Design the wearing part that feeds current into the wire of a robot's MIG torch. The wire is 1.2 mm steel. Distances are along the nozzle, in mm from the corner of the neck's bend. The holder's front face is at Z 105, with an M6 thread behind it down to Z 95. The wire arrives through a liner, 4 outside and 1.6 inside, which ends at Z 97. The gas nozzle round the part has a 15.5 bore and ends at Z 117; the part should end 10 beyond it, so that the torch reaches into corners. Operators change it hot, with a spanner, several times a week. It sits next to the arc. New torches need 800 a year, and spares come on top.

Copper carries the current and draws the arc's heat back into the holder. The tip is turned from bar. A deep-hole drill takes the bore right through from the front, 21 diameters, as two holes that met inside would leave a step for the wire to catch on. Only the cone is cut from the back.

The bore is 1.35 mm, 0.15 over the wire: loose enough to feed, close enough to touch. A 60° cone, 3.5 mm wide at the back, catches wire coming from the 1.6 mm liner, so threading needs no aim.

The M6 thread starts at Z 97, where the liner ends. A 4.6 mm relief behind the shoulder lets the 8 mm collar seat fully on the holder's face, where heat and current cross.

The 8 mm body leaves 3.75 mm all round for gas in the nozzle. It tapers to 6.5 mm between Z 112 and 116 and ends at Z 127. Two flats, 7 mm across, run from Z 106 until the taper meets them near Z 114.7. They lie inside the nozzle, so it comes off first.

The model, in CadQuery:

```python
"""Contact tip."""

import math
import cadquery as cq

diffuser_end = 105
tip_d, tip_end = 6.5, 127
tip_thread, tip_flats = 8, 7
wire_d = 1.2
tip_bore, tip_mouth, tip_cone = wire_d + 0.15, 3.5, 60  # a cone leads the wire in
tip_from, tip_taper = diffuser_end - tip_thread, (112, 116)

# half section, from (radius, z) corners
tip_section = [
    (tip_mouth / 2, tip_from),
    (3 - 0.7, tip_from),
    (3, tip_from + 0.7),
    (3, diffuser_end - 2),
    (2.3, diffuser_end - 2),
    (2.3, diffuser_end),
    (4, diffuser_end),
    (4, tip_taper[0]),
    (tip_d / 2, tip_taper[1]),
    (tip_d / 2, tip_end - 1),
    (tip_d / 2 - 1, tip_end),
    (tip_bore / 2, tip_end),
    (tip_bore / 2, tip_from + (tip_mouth - tip_bore) / 2 / math.tan(math.radians(tip_cone / 2))),
]

piece = cq.Workplane("XZ").polyline(tip_section).close().revolve(360, (0, 0), (0, 1))

# spanner flats
flats = (
    cq.Workplane("XY", origin=(0, 0, diffuser_end + 1))
    .pushPoints([(-tip_flats / 2 - 4, 0), (tip_flats / 2 + 4, 0)])
    .rect(8, 14)
    .extrude(tip_taper[1] - diffuser_end - 1)
)

result = piece.cut(flats)
```
